When firefighters unhook a hose from the robot, its spring claws must first be lifted out of a groove. Design the part that a gloved hand pushes to do that.

It slides on the robot's coupling tube, 85 mm in diameter. Positions count from a fixed collar toward the hose:
- 0: the collar's face, 91 across, where the part rests; 10 behind it the collar steps up to 98 across, and 22 behind it to 106;
- 24 to 26.8: a groove in the tube with a rubber ring of 2 mm cord, for drag;
- 40 to 52: the claw groove, which must be open at rest and covered when pushed;
- 52: a shoulder 89 across, over which the claws pass.

The stroke is therefore 12 mm, by hand, against the claws' springs and the rubber ring. Water, sand and frost are normal. The number needed is 400 a year.

The groove's edges fix the length. At 40 mm the ring ends where the claw groove begins; pushed 12 mm, it fills the groove and stops on the shoulder. The rubber ring stays under it all the way and keeps it from creeping forward on to the claws.

The sleeve is 90 mm outside, 0.5 a side higher than the shoulder, so lifted claws ride clear over it. A 1 mm chamfer on its front edge helps it under them; the claws need a slope of their own too, which is to be tested with the hoses in use. The bore of 85.3 leaves 0.15 mm a side to slide on.

At the back, a flange of 112 mm, 5 wide, is there for gloved fingers to push on from behind. The collar's 98 mm step sets its height. The collar's front end is only 10 mm long, less than a gloved finger is thick, so the finger lands on that step, and the flange stands 7 mm above it. A flange of 104 mm would stand 6.5 mm above the front end but just 3 mm above the step, and the finger could slip over it.

All of this is round, so the ring is turned from 6061-T6. It is anodised for sliding in wet sand, and powder coated on the outside only. The bore is masked, as a coat of 0.06 to 0.1 mm would take up to two thirds of its 0.15 mm gap.

CAD program (CadQuery, mm):

```python
"""Release ring. z runs toward the hose; the collar's face, the brief's 0, is at z = 150."""

import cadquery as cq

LEAD_IN = 0.5
CLAW_GROOVE = (190, 202)

collar = (
    cq.Workplane("XY", origin=(0, 0, 150))
    .circle(112 / 2)
    .extrude(155 - 150)
    .edges("%CIRCLE")
    .chamfer(LEAD_IN)
)
sleeve = (
    cq.Workplane("XY", origin=(0, 0, 150))
    .circle(90 / 2)
    .extrude(CLAW_GROOVE[0] - 150)
    .faces(">Z")
    .edges()
    .chamfer(1)
)
bore = cq.Workplane("XY", origin=(0, 0, 150)).circle(85.3 / 2).extrude(CLAW_GROOVE[0] - 150)

result = (
    collar.union(sleeve)
    .cut(bore)
    .faces("<Z")
    .edges(cq.selectors.RadiusNthSelector(0))
    .chamfer(LEAD_IN)
    .faces(">Z")
    .edges(cq.selectors.RadiusNthSelector(0))
    .chamfer(0.3)
)
```
